- Fixed shaft on which the tape hub of a hand dispenser turns; it also anchors the hub's brake.
- Datum: the front of the frame plate where the shaft is seated; z outward.
- Plate: 1.52 mm thick, hexagon hole 8.3 mm across flats, M5 x 10 screw from behind.
- Nylon washer, 10.5 mm bore, from z = 2 to 4.
- Hub: bore 10.2 mm at z = 4, narrowing by 0.6 degrees per side.
- Friction ring: hexagon hole 8.3 mm across flats. It sits at z = 30, must not turn, and may sink to 28.5 as parts wear.
- Brake spring, 9.9 mm bore, round the front end.
- Brake screw: M5, up to 13.3 mm deep in the shaft. The cap under its head must stop at z = 38.1.
- Loads: 70 N across at z = 29; 60 N of spring force along the shaft.
- 100,000 a year.

Two neighbours need a key and one needs a round bearing, so the shaft is hexagon, journal, hexagon. Both hexagons are 8 mm across flats. The rear one enters the plate by 1.3 mm, which is less than the sheet, so the screw pulls the collar tight. The front one starts at z = 28.5 and leaves the friction ring its 1.5 mm of travel.

The collar, 16 mm across and 2 thick, spreads the load on the thin plate and seats the washer. The journal is 10 mm and tapers with the hub's bore, so the play is 0.2 mm all along. At its root the side load gives 70 x 27 / 92 mm³ = 21 MPa, even with the M5 hole inside.

Such stress allows soft C10C, cold headed in quantity with no undercut, then zinc plated. Both ends are drilled and tapped, 15 mm deep in front and 12 behind. The front face at 38.1 mm is the cap's stop, and its chamfered corners lead the ring on.

CAD program (CadQuery, mm):

```python
"""Axle. From its collar's seat on the plate. One hexagon keys it in the plate, the other keys the friction ring"""

from math import cos, radians, tan
import cadquery as cq

DRAFT = 0.6
SLOPE = tan(radians(DRAFT))
BRAKE_SCREW = (5, 16, 9.5, 3.7, 0.6)
SPIGOT_H = 1.3
HUB_GAP = 1.4
WELL_FLOOR = 27.1
AXLE_D, AXLE_HEX, AXLE_LEAD, COLLAR_D, COLLAR_T = 10, 8, 0.8, 16, 2
REAR_RING_T = 2
RING_WEAR = 1.5
CAP_TOP = 38.9
CAP_WALL = 1.5
THREAD_PITCH = 0.8
TURNS_IN = 1
TAP_DEPTH, ROOT_TAP_DEPTH = 15, 12
PANEL_DEPTH = 1.5
FRICTION_Z = HUB_GAP + WELL_FLOOR
HEX_Z = FRICTION_Z - RING_WEAR
AXLE_END = CAP_TOP - CAP_WALL - TURNS_IN * THREAD_PITCH  # stops the cap


def turned(points):
    """A solid of revolution about z from points (radius, z)."""
    return cq.Workplane("XZ").polyline(points).close().revolve(360, (0, 0, 0), (0, 1, 0))


end, corner = AXLE_END + PANEL_DEPTH, AXLE_HEX / 2 / cos(radians(30))
pin_start, pin_end = COLLAR_T + REAR_RING_T, HEX_Z + PANEL_DEPTH

lead = turned([
    (0, -SPIGOT_H),
    (AXLE_D, -SPIGOT_H),
    (corner + AXLE_LEAD, end - 2 * AXLE_LEAD),
    (corner - AXLE_LEAD, end),
    (0, end),
])
collar_and_pin = turned([
    (0, 0),
    (COLLAR_D / 2, 0),
    (COLLAR_D / 2, COLLAR_T),
    (AXLE_D / 2, COLLAR_T),
    (AXLE_D / 2, pin_start),
    (AXLE_D / 2 - SLOPE * (pin_end - pin_start), pin_end),
    (0, pin_end),
])

axle = (
    cq.Workplane("XY", origin=(0, 0, -SPIGOT_H))
    .polygon(6, 2 * corner)
    .extrude(SPIGOT_H + end)
    .intersect(lead)
    .union(collar_and_pin)
)
for face, depth in ((">Z", TAP_DEPTH), ("<Z", ROOT_TAP_DEPTH)):
    axle = axle.faces(face).workplane().hole(BRAKE_SCREW[0], depth)
    axle = axle.faces(face).workplane().hole(BRAKE_SCREW[0] - THREAD_PITCH, depth + 3 * THREAD_PITCH)

result = axle
```
